The moving half of a linear actuator, wrapped round one side of a 32 mm column. Heights are from the foot pivot, retracted; distances from the actuator's axis.

- Four rail carriages, ±55° from the middle plane, at heights 73.5 and 102.5; mounting faces 24.5 mm out, M3 threads 15 x 10 mm apart.
- Nut carrier in the middle plane: 14 x 41 mm, centred at 90, outer face 22.5 mm out; M4 screws at 78, 86, 94 and 102 pass through it into the nut.
- Head on top, at 240: two M6 screws 22 mm out, 7.5 mm each side; a tongue 7 mm wide, 12 mm deep, from 14.5 to 20 mm out, with an M4 at 234.
- Stop block inside, 15 x 17 mm, centred at 24.5, M4 at 26.
- Nothing below 16.
- Limit-switch flag on the tip of the +55° wing: two M2 at 84 and 92, 28 mm out.
- Two plates let flush into the back, 24 mm wide and 1 mm thick: a cover 83 mm long, centred at 113.5, with four M2 17 x 76 mm apart; a type plate 14 mm long, centred at 64, with one M2 in its middle.
- Stroke 100 mm, and 2 mm more to the hard stop at each end. The screw's coupling, inside the column, has a set screw at 69 that a key must reach through the back.
- Nut and head pull or push on the axis: 2.8 kN, rarely 10.5 kN.
- The screw and the rails must be greased in place.
- High vacuum. 60 a year.

Force enters and leaves on the axis, but the slide has to run beside it. At about 25 mm of offset, 2.8 kN bends it with 70 N m. Stiffness of the back decides the shape.

I mill it from 7075 flat bar. The back is 12 mm thick up to height 148, less its pockets, then 15 mm, and 17.5 mm under the head. Two 6 mm wings at ±55° lie on the carriages, with M3 heads sunk 3.5 mm. Above the carriages the wings taper from 63 mm to the head's 28 mm. Each wing is cut lying level on an angle plate.

The carrier sits in a pocket 41 mm long and 2.5 mm deep, so its ends take the thrust and not the screws alone. A slot of 28 x 10 mm in the back lets grease reach the screw, and four 5 mm ports open beside the rails.

The part in FreeCAD (millimetres):

```python
"""Slide. The moving half of a strut: two wings on four carriages, tapering to the head and to the foot."""

import math
import FreeCAD as App
import Part
from FreeCAD import Vector

STROKE, OVERRUN = 100, 2  # hard stops lie OVERRUN past each end
METRIC = {
    2: (0.4, 2.4, 4.4, 3.8, 1.5),
    2.5: (0.45, 2.9, 6, 4.5, 2),
    3: (0.5, 3.4, 6, 5.5, 2.5),
    4: (0.7, 4.5, 8, 7, 3),
    5: (0.8, 5.5, 9, 8.5, 4),
    6: (1, 6.6, 11, 10, 5),
    8: (1.25, 9, 15, 13, 6),
}
HUB_Z = 14
SLOT_Z = (53.5, 212.5)
NUT_Z = 74.5
NUT_L = 31
CARRIER_KEY = 2.5
CARRIER_SCREWS = 4
CARRIER_PITCH = 8
RAIL_ANGLE = 55
RAIL_BED = 14.5
CARRIAGE_H = 10
CARRIAGE_HOLES = (15, 10)
CARRIAGE_Z, CARRIAGE_PITCH = 88, 29
SLIDE_Z, SLIDE_BACK, SLIDE_IN, SLIDE_W = (17, 240), 32, 20, 28
WING_T, WING_TIP, WING_ROOT, WING_SEAT, WING_END_R = 6, 11.5, -10.4, 3.5, 8
RIB_X, RIB_Z, RIB_W, CORBEL_X, CORBEL_Z = 17, 148, 36, 14.5, 221  # the back thickens inward toward the head
WING_Z, WING_FOOT_Z, WING_FOOT_R = (57, 120), 21, 9
LAND_IN, LAND_CUT_W, LAND_UNDER = 1.5, 4, 0.5  # a land where the long taper would leave the wing a feather edge
PORT_D, PORT_T, PORT_Z = 5, -11, (114, 135)  # grease ports
PIN_HOLE_D, PIN_HOLE_Z = 3, (38, 216)  # at 31 of stroke a key reaches the coupling through the lower one
BACK_SEAT_X, STOP_Z, TONGUE_SCREW_Z = 26.7, 26, 234
STOP_L = 17
STOP_SEAT = 2.5
KEY_SEAT_W, KEY_SEAT_R = 21, 2.5  # for the nut carrier
PLATE_W, PLATE_T, PLATE_R, PLATE_PLAY = 24, 1, 2.5, 0.3
COVER_Z, COVER_L, COVER_SCREW = 113.5, 83, 3.5
LABEL_Z, LABEL_L = 64, 14
WINDOW_Z, WINDOW_L, WINDOW_W = 131, 28, 10  # to grease the screw
COVER_VENT_W, COVER_VENT_DEPTH = 4, 1  # under the cover plate, from the carrier screws to the window
FLAG_Z = 88
FLAG_OUT = 28
FLAG_SCREW = 4
FLAG_THREAD = 5
HEAD_SCREW_X = 22
HEAD_SCREW_Y = 7.5
HEAD_THREAD = 16.5
TONGUE_W, TONGUE_L, TONGUE_PLAY, TONGUE_SEAT_R = 7, 12, 0.2, 2.2


def sin(angle):
    return math.sin(math.radians(angle))


def cos(angle):
    return math.cos(math.radians(angle))


def polar(radius, angle):
    return radius * cos(angle), radius * sin(angle)


RECESS_W, RECESS_Z = PLATE_W + 2 * PLATE_PLAY, (LABEL_Z - LABEL_L / 2 - PLATE_PLAY, COVER_Z + COVER_L / 2 + PLATE_PLAY)
WING_IN = RAIL_BED + CARRIAGE_H
WING_OUT = WING_IN + WING_T
WING_SPAN = WING_OUT * sin(RAIL_ANGLE) + WING_TIP * cos(RAIL_ANGLE) + 0.5
KEY_Z = NUT_Z + NUT_L / 2  # middle of roller nut and nut carrier
KEY_L = 2 * (SLOT_Z[1] - STROKE - OVERRUN - KEY_Z)  # the carrier's top is the outer hard stop
STOP_ENDS = (HUB_Z + OVERRUN, HUB_Z + OVERRUN + STOP_L)
SIDES = (-1, 1)


def pos(x, y, z=0):
    return App.Placement(Vector(x, y, z), App.Rotation())


def frame(origin, x_dir, z_dir):
    return App.Placement(origin, App.Rotation(x_dir, z_dir.cross(x_dir), z_dir, "ZXY"))


def wing(side):
    """The frame of one rail: z square to the column's flat, y along the strut, x across the rail."""
    return frame(Vector(0, 0, 0), Vector(-side * sin(RAIL_ANGLE), cos(RAIL_ANGLE), 0), Vector(*polar(1, side * RAIL_ANGLE), 0))


def on_wing(across, out, side=1):
    """x and y of the point that lies `out` from the strut's axis, `across` toward the wing's tip."""
    return out * cos(RAIL_ANGLE) - across * sin(RAIL_ANGLE), side * (out * sin(RAIL_ANGLE) + across * cos(RAIL_ANGLE))


def spread(x, y, z=0):
    return [(i * x, j * y, z) for i in SIDES for j in SIDES]


HEAD_SCREWS = [pos(HEAD_SCREW_X, side * HEAD_SCREW_Y, SLIDE_Z[1]) for side in SIDES]
CARRIAGES = [wing(side) * pos(0, CARRIAGE_Z + end * CARRIAGE_PITCH / 2, RAIL_BED) for side in SIDES for end in SIDES]
CARRIAGE_SCREWS = [pos(*point) for point in spread(CARRIAGE_HOLES[0] / 2, CARRIAGE_HOLES[1] / 2, CARRIAGE_H)]
CARRIER_SCREW_Z = [KEY_Z + (k - (CARRIER_SCREWS - 1) / 2) * CARRIER_PITCH for k in range(CARRIER_SCREWS)]
FLAG = frame(Vector(*on_wing(WING_TIP, FLAG_OUT), FLAG_Z), Vector(0, 0, 1), Vector(*on_wing(1, 0), 0))
FLAG_SCREWS = [pos(side * FLAG_SCREW, 0, 0) for side in SIDES]
COVER_SCREWS = [pos(*point) for point in spread(PLATE_W / 2 - COVER_SCREW, COVER_L / 2 - COVER_SCREW)]


def on_back(x, z):
    """A place on the slide's back: z outward, y along the strut."""
    return frame(Vector(x, 0, z), Vector(0, 1, 0), Vector(1, 0, 0))


COVER, LABEL = on_back(SLIDE_BACK - PLATE_T, COVER_Z), on_back(SLIDE_BACK - PLATE_T, LABEL_Z)


def within(*levels):
    """Every place of each pattern inside every place of the one before."""
    places = [App.Placement()]
    for level in levels:
        places = [outer * inner for outer in places for inner in (level if isinstance(level, list) else [level])]
    return places


def drilled(place, d, depth):
    return Part.makeCylinder(d / 2, depth, Vector(0, 0, -depth)).transformed(place.toMatrix())


def tapped(place, size, depth):
    """A blind thread, with three pitches of core hole under it."""
    pitch = METRIC[size][0]
    return [drilled(place, size, depth), drilled(place, size - pitch, depth + 3 * pitch)]


def screw_hole(place, size, depth, sunk=0):
    """Clearance under the face that the head bears on, and `sunk` of counterbore over it."""
    holes = [drilled(place, METRIC[size][1], depth)]
    if sunk:
        holes.append(Part.makeCylinder(METRIC[size][2] / 2, sunk).transformed(place.toMatrix()))
    return holes


def mirrored(*half):
    """The corners of an outline that is symmetric about its second axis."""
    return [*half, *[(-x, y) for x, y in reversed(half)]]


def prism(points, direction):
    return Part.Face(Part.makePolygon([*points, points[0]])).extrude(direction)


def rounded_block(place, width, length, radius, depth):
    """A block that stands on the place, centred, with its four upright edges rounded."""
    block = Part.makeBox(width, length, depth, Vector(-width / 2, -length / 2, 0))
    upright = [e for e in block.Edges if abs(e.CenterOfMass.z - depth / 2) < 0.01]
    return block.makeFillet(radius, upright).transformed(place.toMatrix())


def slot(place, start, end, width, depth):
    """A slot that stands on the place, with its round ends centred on start and end."""
    along = (end - start).normalize() * (width / 2)
    left = Vector(-along.y, along.x, 0)
    outline = Part.Wire([
        Part.Arc(start + left, start - along, start - left).toShape(),
        Part.LineSegment(start - left, end - left).toShape(),
        Part.Arc(end - left, end + along, end + left).toShape(),
        Part.LineSegment(end + left, start + left).toShape(),
    ])
    return Part.Face(outline).extrude(Vector(0, 0, depth)).transformed(place.toMatrix())


def land_cut():
    """The ends of the cut that blunts a wing's long taper, as (across, z): its wall lies LAND_IN inside the edge of the wing's inner face."""
    slope = (WING_SPAN - SLIDE_W / 2) / (SLIDE_Z[1] - WING_Z[1]) / cos(RAIL_ANGLE)
    edge = (WING_SPAN - WING_IN * sin(RAIL_ANGLE)) / cos(RAIL_ANGLE)
    return [(edge - slope * (z - WING_Z[1]) - LAND_IN + LAND_CUT_W / 2, z) for z in (WING_Z[1], CORBEL_Z)]


low, high = SLIDE_Z
back_y = (WING_OUT - SLIDE_BACK * cos(RAIL_ANGLE)) / sin(RAIL_ANGLE)
half = [(SLIDE_BACK, back_y), on_wing(WING_TIP, WING_OUT), on_wing(WING_TIP, WING_IN)]
outline = [*half, *[(x, -y) for x, y in reversed(half)]]
part = prism([Vector(x, y, low) for x, y in outline], Vector(0, 0, high - low))

corners = mirrored((SLIDE_W / 2, low), (SLIDE_W / 2, WING_FOOT_Z), (WING_SPAN, WING_Z[0]), (WING_SPAN, WING_Z[1]), (SLIDE_W / 2, high))
taper = prism([Vector(0, y, z) for y, z in corners], Vector(SLIDE_BACK, 0, 0))
taper = taper.makeFillet(WING_FOOT_R, [e for e in taper.Edges if abs(e.CenterOfMass.z - WING_FOOT_Z) < 0.01])
part = part.common(taper)

cuts = []
for side in SIDES:
    place = wing(side) * pos(side * (WING_ROOT + WING_OUT / 2), 0, WING_IN - WING_OUT)
    cuts.append(rounded_block(place, WING_OUT, 2 * CORBEL_Z, WING_END_R, WING_OUT))
    start, end = [Vector(side * across, z, 0) for across, z in land_cut()]
    cuts.append(slot(wing(side) * pos(0, 0, WING_IN - LAND_UNDER), start, end, LAND_CUT_W, WING_T))
for floor, width, top in ((SLIDE_IN, KEY_SEAT_W, RIB_Z), (RIB_X, RIB_W, CORBEL_Z), (CORBEL_X, RIB_W, high)):
    cuts.append(Part.makeBox(floor, width, top, Vector(0, -width / 2, 0)))

for place in within(CARRIAGES, CARRIAGE_SCREWS, pos(0, 0, WING_T - WING_SEAT)):
    cuts += screw_hole(place, 3, WING_T - WING_SEAT, sunk=WING_SEAT)
for side in SIDES:
    cuts.append(drilled(wing(side) * pos(0, CARRIAGE_Z, WING_OUT), PIN_HOLE_D, WING_T))
    for z in PORT_Z:
        cuts.append(drilled(wing(side) * pos(side * PORT_T, z, WING_OUT), PORT_D, WING_OUT))
for place in within(FLAG, FLAG_SCREWS):
    cuts += tapped(place, 2, FLAG_THREAD)

cuts.append(rounded_block(on_back(SLIDE_BACK - PLATE_T, sum(RECESS_Z) / 2), RECESS_W, RECESS_Z[1] - RECESS_Z[0], PLATE_R, PLATE_T))
reach = Vector(0, (WINDOW_L - WINDOW_W) / 2, 0)
cuts.append(slot(on_back(0, WINDOW_Z), -reach, reach, WINDOW_W, SLIDE_BACK))
cuts.append(Part.makeBox(
    COVER_VENT_DEPTH, COVER_VENT_W, WINDOW_Z - CARRIER_SCREW_Z[-1],
    Vector(SLIDE_BACK - PLATE_T - COVER_VENT_DEPTH, -COVER_VENT_W / 2, CARRIER_SCREW_Z[-1]),
))
for place in [*within(COVER, COVER_SCREWS), LABEL]:
    cuts += tapped(place, 2, 5)
for z in (STOP_Z, TONGUE_SCREW_Z):
    cuts += screw_hole(on_back(BACK_SEAT_X, z), 4, BACK_SEAT_X, sunk=SLIDE_BACK)
reach = Vector(0, (CARRIER_SCREW_Z[-1] - CARRIER_SCREW_Z[0]) / 2, 0)
cuts.append(slot(on_back(BACK_SEAT_X, KEY_Z), -reach, reach, METRIC[4][2], SLIDE_BACK))
for z in CARRIER_SCREW_Z:
    cuts += screw_hole(on_back(BACK_SEAT_X, z), 4, BACK_SEAT_X)
for z in PIN_HOLE_Z:
    cuts.append(drilled(on_back(SLIDE_BACK, z), PIN_HOLE_D, SLIDE_BACK))

cuts.append(rounded_block(on_back(SLIDE_IN, KEY_Z), KEY_SEAT_W, KEY_L, KEY_SEAT_R, CARRIER_KEY))
cuts.append(rounded_block(on_back(SLIDE_IN, STOP_ENDS[0]), KEY_SEAT_W, 2 * STOP_L, KEY_SEAT_R, STOP_SEAT))
cuts.append(rounded_block(on_back(0, high), TONGUE_W + TONGUE_PLAY, 2 * (TONGUE_L + TONGUE_SEAT_R + 0.5), TONGUE_SEAT_R, SLIDE_IN))
for place in HEAD_SCREWS:
    cuts += tapped(place, 6, HEAD_THREAD)

for tool in cuts:
    part = part.cut(tool)

result = part.removeSplitter()
Part.show(result)
```
